We need the fixed half of a hand-set slide. It carries the column of a glue dispenser and sets the radius of the glue ring.

- It lies on a flat 12 mm steel plate, which can be tapped M5 wherever you like.
- The moving saddle is aluminium, 50 mm wide and 110 mm long, and travels 100 mm. Its underside runs 6 mm above the plate. It has a 60 degree dovetail socket with an adjustable brass strip on one side; between flank and strip it is 28 mm wide at its widest, 7 mm up. The socket is 7.4 mm deep, and its lower edge on the flank's side is sharp.
- An end block stands against each end face and stops the saddle. Each is located by a 4 mm dowel on the centre line, 6.5 mm above the plate.
- If the nozzle hits something, the saddle is tipped lengthwise with 35 N m.
- Glue drips on it and is wiped off with ketones.
- Quantity: 200 a year.

Saddle length plus travel gives 110 + 100 = 210 mm. The saddle is aluminium and its strip brass, so the fixed half is chrome-plated C45 steel: unlike metals that don't gall, and a surface that glue can be wiped from.

It is milled in one piece, a 75 mm wide foot with the dovetail on top. The foot is 0.04 mm under 6 mm, so the saddle has running play. The dovetail's upper corners end in a 0.5 mm upright flat instead of a sharp edge. Its root is 18.8 mm wide, between two relief slots. Tipping pulls on it with about 35,000 / 73 = 480 N, which is little for that section.

The slots lie level with the foot's top, 1 mm high and 0.5 mm deep into the dovetail. In a plain corner a dovetail cutter leaves a radius of some 0.2 mm, and the saddle's sharp lower edge, only 0.07 mm from the corner, would ride on it. With the slot that edge stands 0.56 mm from the wall, and the flanks keep 5.5 mm of their height to guide the saddle.

Six M5 countersunk screws hold it, at 31 mm each side of the middle. Their heads start 25.4 mm out, just beyond the saddle's edge at 25 mm, so the sliding face has no holes. The end faces have reamed dowel holes 6 mm deep.

The part in FreeCAD (millimetres):

```python
"""Slide base."""

import math
import FreeCAD as App
import Part
from FreeCAD import Vector

UP = Vector(0, 0, 1)
BACK = Vector(0, 1, 0)
FRONT = Vector(0, -1, 0)
SIDES = (-1, 1)
PLAY = 0.04  # running and slip fits; comes off the shaft
DOWEL_D = 4
DOWEL_IN = 6
CLEAR = {2.5: 2.9, 3: 3.4, 4: 4.5, 5: 5.5, 6: 6.6, 8: 9}
SLIDE_W = 75
SLIDE_T = 6
SLIDE_L = 210
DOVETAIL_W = 28
DOVETAIL_H = 7
DOVETAIL_ANGLE = 60
ROOT_SLOT = (0.5, 1)  # depth and height; takes away the radius that the dovetail cutter leaves
DOVETAIL_RUN = DOVETAIL_H / math.tan(math.radians(DOVETAIL_ANGLE))
SLIDE_SCREWS = [(s * 31, y) for y in (20, SLIDE_L / 2, SLIDE_L - 20) for s in SIDES]
END_DOWEL_Z = 6.5


def mirrored(corners):
    return [*corners, *[(-x, z) for x, z in corners[::-1]]]


def drill(point, way, d, depth):
    return Part.makeCylinder(d / 2, depth, point, -way)


def countersink(point, way, d):
    return Part.makeCone(d / 2, 0, d / 2, point, -way)


def point_of(point, way, d):
    """The end that a 140 degree drill leaves."""
    return Part.makeCone(d / 2, 0, d / 2 * math.tan(math.radians(20)), point, -way)


def dowel_hole(point, way, d, depth):
    """Reamed to depth, in a hole drilled a little deeper."""
    reamed = drill(point, way, d, depth)
    drilled = drill(point - way * depth, way, d - 0.2, 1)
    end = point_of(point - way * (depth + 1), way, d - 0.2)
    return reamed.multiFuse([drilled, end])


def dowel_seat(point, way):
    return dowel_hole(point, way, DOWEL_D, DOWEL_IN)


def flank(z):
    """Half the dovetail's width at z over the saddle's underside."""
    return DOVETAIL_W / 2 - DOVETAIL_RUN * (1 - z / DOVETAIL_H)


low, (deep, high) = SLIDE_T - PLAY, ROOT_SLOT
root = flank(-PLAY) - PLAY - deep
corners = mirrored([
    (SLIDE_W / 2, 0),
    (SLIDE_W / 2, low),
    (root, low),
    (root, low + high),
    (flank(high - PLAY) - PLAY, low + high),
    (flank(DOVETAIL_H - 0.5) - PLAY, SLIDE_T + DOVETAIL_H - 0.5),
    (flank(DOVETAIL_H - 0.5) - PLAY, SLIDE_T + DOVETAIL_H),
])
points = [Vector(x, 0, z) for x, z in corners]
part = Part.Face(Part.makePolygon(points + points[:1])).extrude(BACK * SLIDE_L)

for x, y in SLIDE_SCREWS:
    part = part.cut(drill(Vector(x, y, low), UP, CLEAR[5], low))
    part = part.cut(countersink(Vector(x, y, low), UP, 11.2))
part = part.cut(dowel_seat(Vector(0, 0, END_DOWEL_Z), FRONT))
part = part.cut(dowel_seat(Vector(0, SLIDE_L, END_DOWEL_Z), BACK))

result = part
Part.show(result)
```
